To keep a ball, 12.1 to 13.4 mm high and up to 33.3 mm across, from leaving an outdoor insulator's socket, this lock slides through a 10 mm hole in the back wall and lies under the ball, at least 5.5 mm thick. From the socket's axis, the hole's inner edge is at 21 mm; after 2.5 mm the hole opens by a 118 degree cone to a 16 mm counterbore, and the wall ends at 27 mm. The seated ball ends at least 3.1 mm above the hole's axis and can leave only below a level 10 mm above it. A 5 mm hook must draw the lock with 50 to 500 N from at least 5 mm proud of the wall, after which it clears the ball but stays captive; 300,000 are needed a year.

One bent wire can be handle, spring and stop together. Stainless 301 stays springy outdoors without a coating.

The wire is 2 × 5.5 mm with rounded edges, set on edge. Its two legs measure 9.1 mm over the outside and fit the 10 mm hole. They leave 7.25 mm below the exit level, too little for a 12.1 mm ball.

The eye stands 9 mm proud, with 7 mm free for the hook. Its shoulders stop in the hole's cone. A hump just under 1 mm high on one leg springs out at the hole's inner edge. Its steep flank holds the lock home, and the draw force, estimated at 125 N, is to be tested.

After fitting, the tips are spread by 50 degrees to about 17 mm across, so they cannot follow through the hole. Drawn back by 32.1 mm, they lie 17.3 mm from the axis, clear of the largest ball's 16.65 mm.

The part in CadQuery (millimetres):

```python
"""Split pin."""

from math import cos, radians, sin
import cadquery as cq

THROAT = 2.5
RECESS_X = -21
THROAT_X = RECESS_X - THROAT
WIRE_T, WIRE_H, WIRE_EDGE = 2, 5.5, 0.9
LEG_Y, BEND_R = 3.55, 4  # the two legs spring against the hole's wall
EYE_X, EYE_R = THROAT_X - 5.5, 6  # the eye stands out of the socket for a fitter's hook of 5
NECK_X, SHOULDER_L = THROAT_X - 0.9, 2.8  # the shoulders stop it in the counterbore
HUMP_FROM, HUMP_X, HUMP_TO, HUMP_H = RECESS_X + 0.6, RECESS_X + 2.5, 8, 1
TIP_X, TIP_L, TIP_SPREAD = 12, 5.5, 50  # the spread tips keep it captive


def split_pin_path(spread):
    """The wire's centre line: plain leg, eye, humped leg. The tips are straight until it is in the cap."""
    neck = [(EYE_X, EYE_R), (NECK_X - SHOULDER_L, EYE_R), (NECK_X, LEG_Y)]
    hump = [(HUMP_FROM, LEG_Y), (HUMP_X, LEG_Y + HUMP_H), (HUMP_TO, LEG_Y)]
    end = (TIP_X + TIP_L * cos(radians(spread)), LEG_Y + TIP_L * sin(radians(spread)))
    tip = [(TIP_X, LEG_Y), end] if spread else [end]
    plain_leg = cq.Wire.makePolygon(
        [cq.Vector(x, -y, 0) for x, y in reversed(neck + tip)]
    ).fillet(BEND_R)
    eye = cq.Edge.makeThreePointArc(
        cq.Vector(EYE_X, -EYE_R, 0), cq.Vector(EYE_X - EYE_R, 0, 0), cq.Vector(EYE_X, EYE_R, 0)
    )
    humped_leg = cq.Wire.makePolygon(
        [cq.Vector(x, y, 0) for x, y in neck + hump + tip]
    ).fillet(BEND_R)
    return cq.Wire.assembleEdges([*plain_leg.Edges(), eye, *humped_leg.Edges()])


spread = TIP_SPREAD

path = split_pin_path(spread)
section = cq.Sketch().rect(WIRE_H, WIRE_T).vertices().fillet(WIRE_EDGE)

result = (
    cq.Workplane(cq.Plane(path.positionAt(0), xDir=(0, 0, 1), normal=path.tangentAt(0)))
    .placeSketch(section)
    .sweep(path)
)
```
